A robot's wrist carries a camera that looks along the tool, and this part holds it there. Measure outward from the wrist's axis, and up from the camera's top face.

- Wrist: a flat face 39.5 mm out, 34 mm wide, sunk into the round wall from 0.1 mm below the camera's top face to 28.1 mm above it, with two M4 threads 20 mm apart at a height of 16 mm, and between them an 8 mm cable hole at 22 mm.
- Camera: its axis is 92 mm out. Two M3 threads in its top lie 11 mm inside and outside that axis, and its cable enters between them.
- A plastic hood, 74 × 76 mm outside with a 2.5 mm wall, is centred on the camera and rises 36 mm from the level of its top face. Its two screw bosses, 20 mm to either side of the camera's axis, end 5 mm above that level and take 3.5 mm tapping screws from below. They must be held as well.
- Camera and covers weigh about 0.25 kg, and must not shake when the wrist stops.
- The cable stays hidden.
- 500 a year.

Five hundred a year don't justify a casting tool, and the picture is only as steady as this piece, so I mill it from a block of 6061 in three set-ups: from above, from below, and from the wrist's end for the holes along the neck.

It has two parts. A solid neck, 32 wide, 28 high and 25 mm long, bears on the wrist's flat with its whole end face, and two long M4 screws run through it. From its foot a shelf 5 mm thick reaches out over the camera. There it widens into two ears, 56 mm across, which take the hood's screws, so the hood hangs on metal and not on the camera.

The cable comes through an 8 mm hole along the neck, turns above the shelf, and drops through a second 8 mm hole onto the camera. It is always inside the neck or the hood. The corners between shelf and ears have a 4.5 mm radius, which an ordinary end mill leaves anyway.

The part in build123d (millimetres):

```python
"""Camera bracket. The wrist's axis is the z axis, outward is -y, and the camera's top face lies at z = -132."""

from types import SimpleNamespace as Sizes
from build123d import *

CLEAR = {3: 3.4, 4: 4.5, 5: 5.5, 6: 6.6, 8: 9, 10: 11, 12: 13.5}
MODULE = Sizes(low=-138, web=-118, web_thick=7, recess=76, passage=18, flat=39.5, port_z=-107, post_r=25, post=6, board=60, board_thick=1.6, plug_r=25, lamp_plug_r=22.5)
POD = Sizes(y=-92, wide=74, deep=76, corner=30, seam=-132, top=-96, crown=15, low=-209, draft=1.6, wall=2.5, window=28, glass=(33, 1), screw=3.5, boss=7, boss_x=20)
NECK = Sizes(wide=32, high=28, long=25, shelf=5, shelf_end=-112, ears=(56, 14), screw_x=10, screw_z=-116, passage=8, passage_z=-110, cable_z=-108)
CAMERA = Sizes(body=30, body_high=34, lens=26, light=58, light_high=9, top_screws=22, front_screws=46)
UP = (Align.CENTER, Align.CENTER, Align.MIN)
DOWN = (Align.CENTER, Align.CENTER, Align.MAX)
FLIP = Rot(180, 0, 0)


def holes(places, d, depth, tap=0, ream=False, sink=0, blind=False):
    """Equal holes that run down from their places. tap: the thread's pitch; sink: the countersink's diameter."""
    return Sizes(places=list(places), d=d, depth=depth, tap=tap, ream=ream, sink=sink, blind=blind)


def drill(*groups):
    """Cuts holes into the part that is being built. A blind thread is drilled three pitches deeper."""
    for h in groups:
        with Locations(*h.places):
            with Locations((0, 0, h.d / 2)):
                Cylinder(h.d / 2, h.depth + h.d / 2, align=DOWN, mode=Mode.SUBTRACT)
            if h.blind and h.tap:
                Cylinder((h.d - h.tap) / 2, h.depth + 3 * h.tap, align=DOWN, mode=Mode.SUBTRACT)
            if h.sink:
                with Locations((0, 0, 0.1)):
                    Cone(h.d / 2, h.sink / 2 + 0.1, (h.sink - h.d) / 2 + 0.1, align=DOWN, mode=Mode.SUBTRACT)


def facing_camera(x, y, z):
    """A place whose z points along -y."""
    return Pos(x, y, z) * Rot(90, 0, 0)


def neck_screws(y):
    return [facing_camera(side * NECK.screw_x, y, NECK.screw_z) for side in (-1, 1)]


def hood_screws(z):
    return [Pos(side * POD.boss_x, POD.y, z) * FLIP for side in (-1, 1)]


def camera_screws(apart, z):
    return [Pos(0, POD.y + side * apart / 2, z) for side in (-1, 1)]


def camera_bracket_holes():
    top, front = POD.seam + NECK.shelf, -MODULE.flat - NECK.long
    return [holes(camera_screws(CAMERA.top_screws, top), CLEAR[3], NECK.shelf), holes([place * FLIP for place in hood_screws(top)], POD.screw + 0.4, NECK.shelf),
            holes([Pos(0, POD.y, top)], NECK.passage, NECK.shelf),
            holes(neck_screws(front), CLEAR[4], NECK.long), holes([facing_camera(0, front, NECK.passage_z)], NECK.passage, NECK.long)]


with BuildPart() as bracket:
    with BuildSketch(Plane.XY.offset(POD.seam)):
        with Locations((0, -MODULE.flat)):
            Rectangle(NECK.wide, -NECK.shelf_end - MODULE.flat, align=(Align.CENTER, Align.MAX))
        with Locations((0, POD.y)):
            SlotOverall(*NECK.ears)
    extrude(amount=NECK.shelf)
    fillet([e for e in bracket.edges().filter_by(Axis.Z) if abs(e.center().X) < NECK.wide / 2 + 1 and e.center().Y < -MODULE.flat - 1], 4.5)
    with Locations((0, -MODULE.flat - NECK.long / 2, POD.seam)):
        Box(NECK.wide, NECK.long, NECK.high, align=UP)
    drill(*camera_bracket_holes())

result = bracket.part
```
